Wafers sometimes stand out of their cassette. This arm swings in level with such a wafer and pushes it home, so it touches the wafer's edge.

A stepper on top of a 10 mm plate turns it through 140°, with 0.14 N·m at most. The motor's 5 mm shaft has a flat and ends 5 mm below the plate's underside. It passes a 22.1 mm hole, of which the motor's boss fills the top 2 mm. The shaft stands 170 mm from the wafer's centre. A seated 200 mm wafer has its edge 100 mm from that centre, and the arm points straight at it at the end of the swing.

The wafer lies 3.6 to 4.4 mm below the plate's underside, with neighbours at 6.35 mm pitch. Another mechanism slides 6 mm below the plate. An optical sensor looks down on the parked arm, 42 mm from the shaft. ISO class 2 air; 20 arms a year.

Because it touches wafers, the arm is PEEK: clean, hard-wearing and free of metal. It is milled from plate, with outline, hub and reamed bore in one holding.

Its tip is round, 6 mm in radius, and centred 64 mm from the shaft. The reach is thus 70 mm, exactly to a seated wafer's edge, and the arm can't push further. Stopping 5° short costs only 64 x (1 - cos 5°) + 5.6² / 212 = 0.39 mm.

The blade is 3.5 mm thick and runs 1.5 to 5 mm below the plate. That covers the wafer's edge, leaves 3.5 mm to the wafer above and clears the mechanism below by 1 mm. It tapers from 20 to 12 mm. Even at 12 mm the full torque gives only 140 / 84 mm³ = 1.7 MPa.

So thin a blade would grip the shaft poorly, so a 20 mm hub reaches 7 mm up into the plate's hole and makes the bore 12 mm long. The M3 set screw sits 2 mm below the plate, where a key reaches it.

The part in CadQuery (millimetres):

```python
"""Seater arm. The origin lies on the shaft's axis at the blade's underside, 5 mm below the plate's underside; z points up, x to the tip."""

import math
import cadquery as cq


def polar(radius, angle):
    return radius * math.cos(math.radians(angle)), radius * math.sin(math.radians(angle))


SEATER_X = -170
SEATER_L = 64
SEATER_HUB_R = 10
SEATER_HUB_L = 12
SEATER_T = 3.5
SEATER_SCREW_Z = 3
STEPPER_SHAFT_D = 5
WAFER_D = 200


def link_outline(a, radius_a, b, radius_b):
    """Two eyes and their common tangents."""
    heading = math.degrees(math.atan2(b[1] - a[1], b[0] - a[0]))
    lean = math.degrees(math.acos((radius_a - radius_b) / math.dist(a, b)))

    def on_eye(eye, radius, angle):
        x, y = polar(radius, angle)
        return eye[0] + x, eye[1] + y

    touch = [on_eye(eye, radius, heading + s * lean) for eye, radius, s in ((a, radius_a, -1), (b, radius_b, -1), (b, radius_b, 1), (a, radius_a, 1))]
    return (
        cq.Workplane("XY")
        .moveTo(*touch[0])
        .lineTo(*touch[1])
        .threePointArc(on_eye(b, radius_b, heading), touch[2])
        .lineTo(*touch[3])
        .threePointArc(on_eye(a, radius_a, heading + 180), touch[0])
        .close()
    )


# its hub reaches up into the port plate's bore
hub = cq.Workplane("XY", origin=(0, 0, SEATER_T)).circle(SEATER_HUB_R).extrude(SEATER_HUB_L - SEATER_T)

# the M3 thread of its set screw, behind the bore
set_screw = cq.Workplane("YZ", origin=(0, 0, SEATER_SCREW_Z)).circle(1.5).extrude(-(SEATER_HUB_R + 1))

arm = (
    link_outline((0, 0), SEATER_HUB_R, (SEATER_L, 0), -SEATER_X - SEATER_L - WAFER_D / 2)
    .extrude(SEATER_T)
    .union(hub)
    .faces(">Z")
    .workplane(origin=(0, 0, 0))
    .hole(STEPPER_SHAFT_D)
    .cut(set_screw)
)

result = arm
```
